The canopy closes a toy quadcopter from above and carries its power button. Take z up from the table, x across, nose toward −y. The lower body is 35 mm wide and runs from y = −40 to 36.5; its seam lies at z = 25.5, dips to 23 at the shaft and rises to 27.5 at the nose. Five 1.4 mm tapping screws come up at (0, −34.5), (±13.2, −13) and (±8, 29). A shaft along x at y = 0, z = 23 has 6.2 mm journals, borne at x = ±22.3 to ±23.5. Motor collars 10.5 mm across stand at (±29.5, ±32). Two 3 mm lamps look out at (±13.3, −36.8, 27.5). The switch key at (0, −1.5) tops out at z = 36.3 and travels 0.2 mm. Trim pegs, 1.4 mm across, enter at (±14, 21) and (0, 34.4); a battery socket needs a stop above z = 19.35 at (0, 32.3). Propeller blades pass above z = 40.3. 100,000 a year; no slides.

This is a thin, light cover with many seats, so I mould it in ABS with walls of about 1 mm and 1° of draft. It parts at the seam. The journals and lamp seats are half holes there, so the mould opens straight; the journal bores are 6.35 mm, in end walls 1.2 mm thick.

Five 3.2 mm bosses take the screws. Each ends in a 0.6 mm spigot that locates in the lower body. Hollow arm tops reach out to the motors and stop just over 0.1 mm short of the collars at the seam, on a face that leans 3° so cavity and core can shut on each other.

The button needs no extra piece. A 0.6 mm slot frees a 6 mm round tongue in the deck, and its root is thinned to just under 0.6 mm so that it bends. A stem under it ends 0.3 mm above the key, so it doesn't rest on the switch. The deck tops out at 39.5 mm. A post over the battery socket takes the plug's push.

The part in build123d (millimetres):

```python
"""Canopy."""

import math
from functools import cache
from build123d import *

AXIS_Z = 23  # the shaft, along X
ROTOR_X, ROTOR_Y = 29.5, 32
ROTORS = [(1, -1, 165, 17, -1), (-1, -1, 15, 78, 1), (-1, 1, -30, 125, -1), (1, 1, 210, 24, 1)]
WALL, PLATE, DRAFT, RIB_DRAFT = 0.95, 1.05, 1, 0.6  # PLATE: the floor of the lower body, on which the battery socket stands
CORNER_R, SHUT_DRAFT = 0.5, 3  # the round of inside corners between walls; the lean of openings in which the mould's halves shut on each other
SEAM_Z, DIP_Y, NOSE_SEAM_Z, NOSE_SEAM_Y = 25.5, 9.5, 27.5, -34.5  # the seam dips to the shaft at the fairings and rises at the nose
ARM_DIP = (18.3, 23.5)  # the dip runs on into the roots of the rear arms, to this x and y
BELLY_Z = 13.3
FLOOR_Z = BELLY_Z + PLATE
HULL = [(4, -40), (10.3, -39.1), (16.3, -34.4), (17.5, -23), (17.3, -11), (15, -4.5), (15, 12), (17.3, 16.5), (14.5, 29.5), (8, 36.5)]
DECK = [(9.4, -42), (10.8, -8), (10.6, 12), (8.4, 27), (4, 28)]
DECK_Z, DECK_SLOPE, EDGE_R = 38.8, 28, 0.8  # the deck's plan lies at this height, and its sides spread downward
SPINE = [(-48, 30.5), (-44, 31.4), (-39, 33.8), (-34, 35.8), (-27, 37.3), (-18, 38.3), (-8, 39), (4, 39.4), (18, 39.5), (30, 39.2), (42, 38.6)]  # y, z
CROWN = 0.5  # fall of the deck at its edges
CHEEK = [(20, -46), (20, -15), (12, -3.5)]
CHEEK_FALL = [(10, 0.9), (13, 1.3), (16, 2.4), (21, 6.6)]  # x, depth under the spine
WAIST_Z, LEDGE_Z, LEDGE_Y = 33.2, 35, 11
FAIRING_X, FAIRING_R, FAIRING_SLOPE, END_WALL = 23.5, 4.9, 21, 1.2
ARMS = [[(12, -28.5), (20, -33), (28.8, -33.8), (28.2, -28.6), (24, -21.5), (12, -15.5)],
        [(12, 20), (21, 21.5), (26.5, 24.5), (29, 28.5), (26.5, 33), (18, 33), (11, 28.5)]]
ARM_TOP = 30.3
ARM_BEVEL = 1.4
COLLAR_R = 5.25
BUTTON_D, BUTTON_SLOT, BUTTON_NECK = 6, 0.6, 2.6
STEM_Y, STEM_GAP, BUTTON_HINGE, HINGE_T = -1.5, 0.3, (1.8, 4.2), 0.55  # the stem over the switch, and the thinned root of the button
PANEL_LINES = [[(13.4, -5), (11.2, -7.6)], [(18.5, -32), (11, -34), (4, -34.8)]]  # grooves across the canopy
GROOVE_W, GROOVE_DEEP = 0.4, 0.2
LAMP_D, LAMP_SUNK = 3, 3  # T-1 lamp; its flange lies this far behind the face of the nose
BEZEL_W, BEZEL_H, BEZEL_DEEP = 5, 5.4, 0.22  # the square recess round each lamp
SLIP_D = 6.2
JOURNAL_PLAY = 0.15
BOARD_Z = 33
BOARD_T = 0.8
BOARD_TOP = BOARD_Z + BOARD_T
SWITCH_H = 2.5
SOCKET_Y = 30
SOCKET_T = 4.5
SOCKET_H = 5
PILOT_D = 1.1
BOSS_D = 3.2
BODY_SCREWS = [(0, -34.5), (13.2, -13), (-13.2, -13), (8, 29), (-8, 29)]
SPIGOT = 0.6
TRIM_PEGS, TRIM_PEG_D, TRIM_PEG_L = [(14, 21), (0, 34.4), (-14, 21)], 1.4, 2.2


def both(half):
    """A whole plan from its half at +X."""
    return half + [(-x, y) for x, y in reversed(half)]


def grown(points, by):
    """An anticlockwise outline with every side moved outward."""
    moved = []
    for before, here, after in zip(points[-1:] + points[:-1], points, points[1:] + points[:1]):
        a, b = (Vector(here) - Vector(before)).normalized(), (Vector(after) - Vector(here)).normalized()
        out = Vector(a.Y + b.Y, -a.X - b.X) * (by / (1 + a.dot(b)))
        moved.append((here[0] + out.X, here[1] + out.Y))
    return moved


def plan(points, z, by=0, r=0):
    """A level sketch of an outline, grown and with round corners."""
    with BuildSketch(Plane.XY.offset(z)) as sketch:
        Polygon(*grown(points, by), align=None)
        if r:
            fillet(sketch.vertices(), r)
    return sketch.sketch


def oblong(x0, x1, y0, y1):
    (x0, x1), (y0, y1) = sorted((x0, x1)), sorted((y0, y1))
    return [(x0, y0), (x1, y0), (x1, y1), (x0, y1)]


def lean(height, angle=DRAFT):
    return height * math.tan(math.radians(angle))


def upright(points, plane=Plane.XZ):
    """A sketch of a section, to revolve or extrude."""
    with BuildSketch(plane) as sketch:
        Polygon(*points, align=None)
    return sketch.sketch


def prism(points, root, tip, angle=DRAFT, by=0, r=0):
    """A drafted prism that has this outline at its root and narrows toward its tip."""
    with BuildPart() as part:
        extrude(plan(points, root, by, r), tip - root, dir=(0, 0, 1))
        sides = [face for face in part.faces() if abs(face.normal_at().Z) < 0.5]
        draft(sides, Plane((0, 0, root), z_dir=(0, 0, tip - root)), angle)
    return part.part


def under_seam():
    """All that lies below the seam between the shells."""
    far, ramp = 90, DIP_Y + 2
    with BuildPart() as part:
        extrude(upright([(-far, -far), (far, -far), (far, SEAM_Z), (ramp, SEAM_Z), (DIP_Y, AXIS_Z), (-DIP_Y, AXIS_Z), (-ramp, SEAM_Z), (-far, SEAM_Z)], Plane.YZ), far, both=True)
        loft([plan(oblong(-ARM_DIP[0], ARM_DIP[0], 0, ARM_DIP[1]), z, by) for z, by in ((AXIS_Z, 0), (SEAM_Z, 1.2))], mode=Mode.SUBTRACT)
        with BuildPart():
            extrude(upright([(-far, SEAM_Z), (NOSE_SEAM_Y + 2.5, SEAM_Z), (NOSE_SEAM_Y, NOSE_SEAM_Z), (-far, NOSE_SEAM_Z)], Plane.YZ), 20, both=True)
            add(prism(oblong(-18.2, 18.2, -far, 0), SEAM_Z, NOSE_SEAM_Z, 10), mode=Mode.INTERSECT)
    return part.part


def deck_top(inset):
    """The crowned surface of the deck, as the solid beneath it."""
    sections = []
    for y, z in SPINE:
        top, half = z - inset * 1.05, 20
        edge = top - CROWN * (half / 11) ** 2
        with BuildSketch(Plane.XZ.offset(-y)) as section:
            with BuildLine():
                ThreePointArc((half, edge), (0, top), (-half, edge))
                Polyline((-half, edge), (-half, 18), (half, 18), (half, edge))
            make_face()
        sections.append(section.sketch)
    with BuildPart() as part:
        loft(sections)
    return part.part


def cheek_top(inset):
    """The surface of the cheeks, which falls away beside the deck."""
    with BuildPart() as part:
        loft([upright(both([(CHEEK_FALL[-1][0], 18)] + [(x, z - fall - inset * 1.1) for x, fall in reversed(CHEEK_FALL)]), Plane.XZ.offset(-y)) for y, z in SPINE])
    return part.part


def fairings(inset, low, high):
    """The two cones that carry the shaft's journals, between two heights."""
    tip, root = FAIRING_X - inset * END_WALL / WALL, 13
    radius = lambda x: FAIRING_R + lean(FAIRING_X - x, FAIRING_SLOPE) - inset * 1.07
    with BuildPart() as part:
        revolve(upright([(root, AXIS_Z), (tip + 0.1, AXIS_Z), (tip, AXIS_Z + radius(tip)), (root + 0.2, AXIS_Z + radius(root + 0.2))]), Axis((0, 0, AXIS_Z), (1, 0, 0)))
        if inset == WALL:
            fillet(part.edges().filter_by(GeomType.CIRCLE).sort_by(Axis.X)[-1], CORNER_R)
        with Locations((0, 0, low)):
            Box(60, 60, high - low, align=UP, mode=Mode.INTERSECT)
        mirror(about=Plane.YZ)
    return part.part


def level(edges, z):
    """Those edges that lie level at this height."""
    return edges.filter_by(lambda edge: all(abs((edge @ at).Z - z) < 0.01 for at in (0, 0.5, 1)))


@cache
def upper_skin(inset=0):
    """The canopy as a solid; with an inset, the room inside it."""
    low, outside, room = AXIS_Z - 1, inset == 0, inset == WALL
    flanks = prism(both(HULL), low, 42, DRAFT, lean(SEAM_Z - low) - inset, 2.5)
    with BuildPart() as deck:
        spread = lean(DECK_Z - 29, DECK_SLOPE) - inset * 1.13
        add(prism(both(DECK), 29, 40.5, DECK_SLOPE, spread, 3 + spread))
        add(deck_top(inset), mode=Mode.INTERSECT)
        if room:
            add(flanks, mode=Mode.INTERSECT)
        if outside or room:
            fillet(deck.faces().sort_by(Axis.Z)[-1].edges(), EDGE_R if outside else CORNER_R)
    with BuildPart() as cheeks:
        add(prism(both(CHEEK), 28, 40, 8, lean(DECK_Z - 28, 8) - inset))
        add(cheek_top(inset), mode=Mode.INTERSECT)
    with BuildPart() as arms:
        for arm in ARMS:
            add(prism(arm, low, ARM_TOP - inset, DRAFT, lean(SEAM_Z - low) - inset, 2.4 - inset))
        chamfer(arms.edges().group_by(Axis.Z)[-1], ARM_BEVEL - inset * 0.6)
        if outside:
            fillet(level(arms.edges(), ARM_TOP) + level(arms.edges(), ARM_TOP - ARM_BEVEL), CORNER_R)
        mirror(about=Plane.YZ)
    with BuildPart() as skin:
        extrude(upright([(-44, low), (40, low), (40, LEDGE_Z - inset), (LEDGE_Y + inset, LEDGE_Z - inset), (LEDGE_Y - 3 + inset, 28.5), (-44, 28.5)], Plane.YZ), 19, both=True)
        if not room:
            add(deck.part)
        if outside:
            fillet(level(skin.edges(Select.NEW), LEDGE_Z), CORNER_R)
        shoulder = [(19, low), (19, WAIST_Z - 3.2 - inset * 1.3), (11, WAIST_Z + 3.2 - inset * 1.3)]
        extrude(upright(both(shoulder), Plane.XZ.offset(20)), -20 - LEDGE_Y - 4)
        add(cheeks.part)
        add(flanks, mode=Mode.INTERSECT)
        if room:
            fillet(level(skin.edges(Select.NEW), LEDGE_Z - inset), CORNER_R)
            add(deck.part)
        for branch in (arms.part, fairings(inset, low, DECK_Z)):
            add(branch)
            if outside:
                fillet(skin.edges(Select.NEW).filter_by_position(Axis.Z, AXIS_Z, ARM_TOP + 2), CORNER_R)
    return skin.part


def pod_places(z=0):
    """The four pods, each with its X toward the arm."""
    return [Location((side * ROTOR_X, row * ROTOR_Y, z), (0, 0, way)) for side, row, way, *_ in ROTORS]


def post(d, root, tip, mouth=0):
    """A drafted round post or core pin, of diameter d at its tip; mouth: a lead-in at its root."""
    wide, way = d / 2 + lean(abs(tip - root), RIB_DRAFT), math.copysign(1, tip - root)
    start = [(wide + mouth, root), (wide, root + way * mouth)] if mouth else [(wide, root)]
    with BuildPart() as part:
        revolve(upright([(0, root), *start, (d / 2, tip), (0, tip)]), Axis.Z)
    return part.part


def pilot(mouth, end):
    """The hole for a tapping screw, with its lead-in."""
    way = math.copysign(1, end - mouth)
    with BuildPart() as part:
        revolve(upright([(0, mouth), (PILOT_D / 2 + 0.25, mouth), (PILOT_D / 2, mouth + way * 0.3), (PILOT_D / 2 - lean(abs(end - mouth), RIB_DRAFT), end), (0, end)]), Axis.Z)
    return part.part


def rod(d, x0, x1, y=0, z=AXIS_Z):
    """A cylinder along X."""
    with BuildPart() as part:
        with Locations(((x0 + x1) / 2, y, z)):
            Cylinder(d / 2, abs(x1 - x0), rotation=(0, 90, 0))
    return part.part


def collar_gap():
    """The room round a collar, at which an arm of the canopy ends."""
    radius = lambda z: COLLAR_R + 0.12 + lean(z - SEAM_Z, SHUT_DRAFT)
    with BuildPart() as part:
        revolve(upright([(0, SEAM_Z - 1), *[(radius(z), z) for z in (SEAM_Z - 1, ARM_TOP + 1)], (0, ARM_TOP + 1)]), Axis.Z)
    return part.part


def band(line, width):
    """A strip of this width along a broken line."""
    with BuildSketch() as sketch:
        for a, b in zip(line, line[1:]):
            SlotCenterPoint(tuple((Vector(a) + Vector(b)) / 2)[:2], b, width)
    return sketch.sketch


def lamp_planes():
    """The middles of the nose's corner facets, with Z pointing out."""
    (x0, y0), (x1, y1) = HULL[1:3]
    return [Plane((side * (x0 + x1) / 2, (y0 + y1) / 2, NOSE_SEAM_Z), x_dir=(x1 - x0, side * (y1 - y0), 0), z_dir=(side * (y1 - y0), x0 - x1, 0)) for side in (1, -1)]


def seam_holes(reach=5):
    """The journals and the lamps' seats and recesses, of which each shell has half."""
    with BuildPart() as part:
        for side in (1, -1):
            add(rod(SLIP_D + JOURNAL_PLAY, side * 21, side * (FAIRING_X + reach)))
        with Locations([place.offset(-LAMP_SUNK - 0.5).location for place in lamp_planes()]):
            Cylinder(LAMP_D / 2 + 0.03, LAMP_SUNK + reach, align=UP)
        wide, high = BEZEL_W / 2, BEZEL_H / 2
        for place in lamp_planes():
            extrude(upright(both([(wide - 0.3, -high), (wide, 0), (wide - 0.3, high)]), place.offset(-BEZEL_DEEP)), reach)
    return part.part


UP = (Align.CENTER, Align.CENTER, Align.MIN)
DOWN = (Align.CENTER, Align.CENTER, Align.MAX)

with BuildPart() as fittings:
    with Locations(BODY_SCREWS):
        add(post(BOSS_D, 40, SEAM_Z + 0.5))
    with Locations(TRIM_PEGS):
        add(post(TRIM_PEG_D + 1.7, LEDGE_Z, LEDGE_Z - TRIM_PEG_L))
    with Locations((0, STEM_Y)):
        add(post(1.6, 40, BOARD_TOP + SWITCH_H + STEM_GAP))
    add(upper_skin(WALL / 2), mode=Mode.INTERSECT)
with BuildPart() as spigot:  # the end of a boss, which locates in the lower body
    with Locations((0, 0, SEAM_Z + 0.5)):
        Cylinder(BOSS_D / 2, SPIGOT + 0.5, align=DOWN)
    chamfer(spigot.edges().sort_by(Axis.Z)[0], 0.2)
with BuildPart() as grooves:
    for line in PANEL_LINES:
        extrude(band(both(line), GROOVE_W), 45)
    with Locations((0, 0, -GROOVE_DEEP)):
        add(upper_skin(), mode=Mode.SUBTRACT)
    with Locations((0, 0, 32)):
        Box(60, 100, 20, align=UP, mode=Mode.INTERSECT)
with BuildPart() as relief:
    add(prism(oblong(-BUTTON_D / 2 - 0.3, BUTTON_D / 2 + 0.3, *BUTTON_HINGE), DECK_Z - 1, DECK_Z + 1, 10))
    add(deck_top(HINGE_T), mode=Mode.INTERSECT)
with BuildPart() as canopy:
    add(upper_skin())
    add(grooves.part, mode=Mode.SUBTRACT)
    add(upper_skin(WALL), mode=Mode.SUBTRACT)
    add(relief.part, mode=Mode.SUBTRACT)
    add(under_seam(), mode=Mode.SUBTRACT)
    add(fittings.part)
    with Locations((0, SOCKET_Y + SOCKET_T / 2)):  # takes the plug's push on the battery socket
        add(post(2.2, LEDGE_Z - WALL / 2, FLOOR_Z + SOCKET_H + 0.05))
    with Locations(BODY_SCREWS):
        add(spigot.part)
        add(pilot(SEAM_Z - SPIGOT, SEAM_Z + 5), mode=Mode.SUBTRACT)
    with Locations(pod_places()):
        add(collar_gap(), mode=Mode.SUBTRACT)
    add(seam_holes(), mode=Mode.SUBTRACT)
    with Locations([(x, y, LEDGE_Z) for x, y in TRIM_PEGS]):
        Cylinder((TRIM_PEG_D + 0.1) / 2, TRIM_PEG_L, align=DOWN, mode=Mode.SUBTRACT)
    with BuildSketch(Plane.XY.offset(DECK_Z - 1)):  # the slot that frees the power button
        Circle(BUTTON_D / 2 + BUTTON_SLOT)
        Circle(BUTTON_D / 2, mode=Mode.SUBTRACT)
        Rectangle(BUTTON_NECK, BUTTON_D, align=(Align.CENTER, Align.MIN), mode=Mode.SUBTRACT)
    extrude(amount=3, mode=Mode.SUBTRACT)

result = canopy.part
```
